A battery hangs upside down under a robot's deck, held up by two straps. Its case has no fixing points, and this part has to stop it from sliding.

From the middle of the face that lies toward the deck:
- Case: 150 mm across, 240 long, 130 high, 5.4 kg, edges rounded to 4 mm.
- Straps: 25 mm wide, 72 mm to front and rear of the middle. Their legs run close along the case's long sides, and their feet are screwed to the deck with M5, 90 mm out to each side.
- Cable outlets in the front end start 38 mm from the deck face.
- Bumps of 5 g push the case sideways or endwise with 265 N.
- It should fit without screws of its own.
- 20 robots a year, one in each.

The straps carry the weight, so this only has to locate. I cut it from 2 mm 5052 and fold up four lips, one to each side of the case, with 0.5 mm of play.

The lips are 20 mm high, which stays well short of the cable outlets. The long sides' lips fit between the strap legs and end 20 mm from them, so they are 79 mm long. With all 265 N at the very tip, one bends at 265 × 20 / (79 × 2² / 6) = 101 MPa, about half the yield. The end lips are 110 mm and see less stress. The case's 4 mm edges clear the 2 mm inside bends, so it sits flat.

Four tongues reach out under the straps' feet, with 5.5 mm holes. The straps' own M5 screws pass through them, and no others are needed. The sheet is tumbled, so no sharp edge meets the case.

The model, in CadQuery:

```python
"""Traction battery tray. z = 0 is its face on the deck, 2 mm above the case's own face, and z points down, away from the deck."""

import cadquery as cq

SIDES = (-1, 1)
CLEARANCE = {3: 3.4, 4: 4.5, 5: 5.5, 6: 6.6, 8: 9}
SHEET, SHEET_R = 2, 2
TRACTION_BATTERY, TRACTION_Y, TRACTION_STRAP_Y, TRACTION_STRAP_X = (150, 240, 130), -100, (-172, -28), 90
STRAP_W = 25
STRAP_TOE = 9
BATTERY_PLAY = 0.5
BATTERY_LIP, BATTERY_LIP_BACK = 20, 20  # the trays' lips: how high, and how far they end from corners and straps


def folded(plane, size, length, t=SHEET, r=SHEET_R):
    """A sheet folded up at both ends around size, with inside bend radius r, extruded over length."""
    out = size / 2 + BATTERY_PLAY + t
    bend = r + t
    return (
        cq.Workplane(plane)
        .moveTo(-out, BATTERY_LIP)
        .lineTo(-out, bend)
        .tangentArcPoint((bend, -bend))
        .lineTo(out - bend, 0)
        .tangentArcPoint((bend, bend))
        .lineTo(out, BATTERY_LIP)
        .lineTo(out - t, BATTERY_LIP)
        .lineTo(out - t, bend)
        .tangentArcPoint((-r, -r))
        .lineTo(bend - out, t)
        .tangentArcPoint((-r, r))
        .lineTo(t - out, BATTERY_LIP)
        .close()
        .extrude(length / 2, both=True)
    )


(width, length, _), middle, straps, hole_x = TRACTION_BATTERY, TRACTION_Y, TRACTION_STRAP_Y, TRACTION_STRAP_X
long, short = width - 2 * BATTERY_LIP_BACK, straps[1] - straps[0] - STRAP_W - 2 * BATTERY_LIP_BACK

tray = folded("YZ", length, long).union(folded("XZ", width, short))
for y in straps:
    strap = (
        cq.Workplane("XY", origin=(0, y - middle, 0))
        .box(2 * (hole_x + STRAP_TOE), STRAP_W, SHEET, centered=(True, True, False))
        .edges("|Z")
        .fillet(2)
    )
    tray = tray.union(strap)

holes = (
    cq.Workplane("XY")
    .pushPoints([(s * hole_x, y - middle) for y in straps for s in SIDES])
    .circle(CLEARANCE[5] / 2)
    .extrude(SHEET)
)

result = tray.cut(holes)
```
